We need a ledge behind the low front shield of a benchtop laboratory robot. It keeps fingers and dropped pipette tips out of the gap between the shield and a bar that slides sideways behind it, yet lets spilled liquid drain to the bench, where it is seen.

Take the shield's back face and the machine's centreline as datums. The shield is clear, 6 mm thick and 45 mm high. Guard posts stand 288 mm to each side of the centreline. The moving bar's front face is 27 mm behind the shield and must never be touched. A light curtain starts level with the shield's top edge, so stay below it. Its beams run 18 mm behind the shield, and its resolution is 14 mm. No opening in the ledge itself may be wider than 6 mm. Expect a resting hand, about 20 N, and wiping with water and mild detergent. 300 a year.

The ledge has to fill a long, narrow gap, drain, and stay clear of a moving bar. A flat strip of 6 mm acrylic does this, cut by laser in one pass with no tool to pay for. It matches the clear shield it sits against. Its front edge is glued to the shield's back, with its top face 1 mm below the shield's top edge.

It is 572 mm long, which leaves 2 mm to each post, and 23 mm deep, which leaves 4 mm to the bar. Fifty slots, 5 × 13 mm at 11 mm pitch, drain it along nearly its whole length and stay under the 6 mm limit. Between them stand 6 mm ribs, and 5 mm of solid strip runs along the front and back edges. A 20 N hand at the rear edge, carried by only 50 mm of length with half of it slotted away, gives 20 × 23/150 = 3 MPa, which acrylic takes easily. The glued edge has no slots, so it carries half of that, 20 × 23/300 = 1.5 MPa. The slot corners are rounded to 2.4 mm, so no sharp corner starts a crack.

The light curtain sets this height. Over a ledge 14 mm lower, a fingertip 12 mm thick could slant over the shield and down to the bar with less than 4 mm of it in the curtain, which need not see it. Here a finger has to cross the beams with all but 1 mm of its thickness.

That alone does not keep it from the bar, which runs only 9 mm behind the beams and takes 35 ms to stop. A hand at 2 m/s comes 70 mm in that time. The guard posts, with the shield and the curtain, must also move forward by 91 mm or more, so that the beams run at least 100 mm in front of the bar (ISO 13855). That leaves the curtain and its relays 15 ms to answer, and each millisecond more takes 2 mm more. The 35 ms also count on the controller to brake. If it fails, the motors lose their power only after up to 350 ms, in which a hand comes 700 mm, so that case needs a faster stop. No ledge can cure this while the bar runs 27 mm behind the shield, as the brief has it, so the lead engineer must decide on the move and the faster stop before anyone works at the robot. The ledge then has to be as much deeper, with its slots and its bending worked out anew.

The strip's glossy top lies so close under the lowest beams that it can mirror them past a finger held just above it. So the curtain must be tried with a 14 mm test rod, moved along the ledge on its top and a little above, before anyone works at the robot. If it misses the rod anywhere, the top needs a rough, matt film, and the curtain the same test again.

The model, in build123d, doesn't yet have the deeper ledge or the forward move of the posts, shield and curtain:

```python
"""Sill. x counts from the machine's centreline and z up from the bench; the shield's back face is at y = -257 and its top edge at z = 187."""

import math
from build123d import *

SHIELD = 6
POST_Y = (-263, -219)
SILL_X, SILL_Y, SILL_Z, SILL_SLOTS = 286, (POST_Y[0] + SHIELD, -234), 180, (50, 11)  # its top is 1 below the shield's, so that no finger slants under the light curtain
LEFT, RIGHT, FRONT, BACK, DOWN, UP = (Vector(v) for v in ((-1, 0, 0), (1, 0, 0), (0, -1, 0), (0, 1, 0), (0, 0, -1), (0, 0, 1)))
AXES = {"x": (Plane.YZ, RIGHT), "y": (Plane.XZ, BACK), "z": (Plane.XY, UP)}


def both(half, about=0):
    return (about - half, about + half)


def mid(span):
    return (span[0] + span[-1]) / 2


def outline(*corners):
    """A closed sketch through corners (u, v), or (u, v, radius) where they are round."""
    with BuildSketch(mode=Mode.PRIVATE) as sketch:
        with BuildLine():
            ends = []
            for before, corner, after in zip(corners[-1:] + corners[:-1], corners, corners[1:] + corners[:1]):
                at, radius = Vector(corner[:2]), corner[2] if len(corner) > 2 else 0
                back, on = (Vector(before[:2]) - at).normalized(), (Vector(after[:2]) - at).normalized()
                reach = radius / math.tan(math.radians(back.get_angle(on)) / 2)
                ends.append((at + back * reach, at + on * reach))
                if radius:
                    TangentArc(*ends[-1], tangent=-back)
            for (_, start), (end, _) in zip(ends, ends[1:] + ends[:1]):
                if (end - start).length > 1e-6:
                    Line(start, end)
        make_face()
    return sketch.face()


def rect(u, v, radius=0):
    return outline((u[0], v[0], radius), (u[1], v[0], radius), (u[1], v[1], radius), (u[0], v[1], radius))


def oblong(at, size, radius=0):
    return rect(both(size[0] / 2, at[0]), both(size[1] / 2, at[1]), radius)


def prism(axis, span, *sketches, mode=Mode.ADD):
    """Extrudes sketches over a span of one axis; they are drawn on the other two, in the order x, y, z."""
    plane, way = AXES[axis]
    return extrude([Pos(way * span[0]) * (plane * sketch) for sketch in sketches], span[1] - span[0], way, mode=mode)


def cut(axis, span, *sketches):
    prism(axis, span, *sketches, mode=Mode.SUBTRACT)


count, pitch = SILL_SLOTS
with BuildPart() as sill:
    span = (SILL_Z, SILL_Z + SHIELD)
    prism("z", span, rect(both(SILL_X), SILL_Y))
    cut("z", span, *(oblong((pitch * (k - (count - 1) / 2), mid(SILL_Y)), (5, 13), 2.4) for k in range(count)))

result = sill.part
```
